A robot looks ahead with two small depth cameras, each 60 × 17 × 12 mm and 25 g, with 1 mm chamfers round its back, two M3 threads 40 mm apart in its back and a plug in one end. Each goes on a 3 mm plate with two 3.4 mm holes 32 mm apart, whose screws come from the plate's far side. Measured from the line of these holes, the first camera's back is centred 25.6 mm ahead and 8.7 mm above the plate's top, looking 30° down through a notch in the plate, 124 mm wide and open to the front, that starts 21 mm ahead of the line; the second's is 23.9 mm behind and 7.7 mm above the plate's underside, looking 30° up through a window 64 mm wide and 24 mm long that starts 7 mm behind the line. Both can be seen from outside and stand beside a laser scanner; 4,000 brackets are needed a year.

Both cameras lean by the same 30°, so one bracket can serve both places. A camera on the outside of its slanted face looks down; with the bracket turned round and the camera on the inside, it looks up.

It is 2 mm DC01 sheet, laser-cut and folded once by 60°. The foot is tapped M3 at 32 mm spacing, as its screws come through the plate and a nut would be hard to hold. Two 3.4 mm holes in the face take the camera's screws, 9.5 mm up the slope.

The bracket is 56 mm wide, 2 mm less than the camera at each end, so it stays clear of the plug and passes the 64 mm window. A camera of 25 g hardly loads the sheet; 2 mm is there for the threads.

The steel is blackened, which protects it lightly and keeps it dark beside the scanner.

The model, in build123d:

```python
"""Camera bracket. A camera on the outside of its face looks down; with the bracket turned round, one on the inside looks up."""

import math
from build123d import *

CLEAR = {3: 3.4, 4: 4.5, 5: 5.5, 6: 6.6}  # clearance holes by thread
DEPTH_TILT = 30
DEPTH_RISE = 9.5
DEPTH_SCREWS = 40
DEPTH_BRACKET, DEPTH_FEET = (56, 26, 16), [(x, 20) for x in (-16, 16)]
SHEET_T = 2


def beside(x):
    """The plane at x that faces right: its axes are y and z."""
    return Plane.YZ.offset(x)


def level(z):
    return Plane.XY.offset(z)


def slanted(tilt, rise=0):
    """The plane that faces the back, tipped up by tilt, with its origin so far up the slope: its axes are -x and the slope."""
    a = math.radians(tilt)
    return Plane((0, -rise * math.sin(a), rise * math.cos(a)), x_dir=(-1, 0, 0), z_dir=(0, math.cos(a), math.sin(a)))


def pair(pitch, v=0):
    return [(-pitch / 2, v), (pitch / 2, v)]


def discs(plane, d, at=((0, 0),)):
    with BuildSketch(plane) as sketch:
        with Locations(*at):
            Circle(d / 2)
    return sketch.sketch


def holes(plane, d, at=((0, 0),), depth=20):
    """Holes to so far on both sides of the plane."""
    extrude(discs(plane, d, at), amount=depth, both=True, mode=Mode.SUBTRACT)


def folded(plane, points, t, r):
    """The section of a bent sheet whose middle runs through the points; r is the inside radius."""
    ways = [(Vector(b) - Vector(a)).normalized() for a, b in zip(points, points[1:])]
    lefts = [Vector(-w.Y, w.X) for w in ways]
    mitres = [lefts[0], *((a + b) / (1 + a.dot(b)) for a, b in zip(lefts, lefts[1:])), lefts[-1]]
    sides = {s: [Vector(p) + m * (s * t / 2) for p, m in zip(points, mitres)] for s in (1, -1)}
    with BuildSketch(plane) as sketch:
        with BuildLine():
            Polyline(*sides[-1], *sides[1][::-1], close=True)
        make_face()
        for k in range(1, len(points) - 1):
            inner = 1 if ways[k - 1].cross(ways[k]).Z > 0 else -1
            for side, radius in ((inner, r), (-inner, r + t)):
                fillet(sketch.vertices().sort_by_distance(sides[side][k])[0], radius)
    return sketch.sketch


def angle_bracket(size, tilt):
    """A foot toward the back and a slanted face; the origin is where their middles meet."""
    w, foot, face = size
    tip = slanted(tilt, face).origin
    extrude(folded(beside(0), [(foot, 0), (0, 0), (tip.Y, tip.Z)], SHEET_T, SHEET_T), amount=w / 2, both=True)


DEPTH_FACE = slanted(DEPTH_TILT, DEPTH_RISE)

with BuildPart() as bracket:
    angle_bracket(DEPTH_BRACKET, DEPTH_TILT)
    holes(DEPTH_FACE, CLEAR[3], pair(DEPTH_SCREWS), SHEET_T)
    holes(level(0), 3, DEPTH_FEET, SHEET_T)

result = bracket.part
```
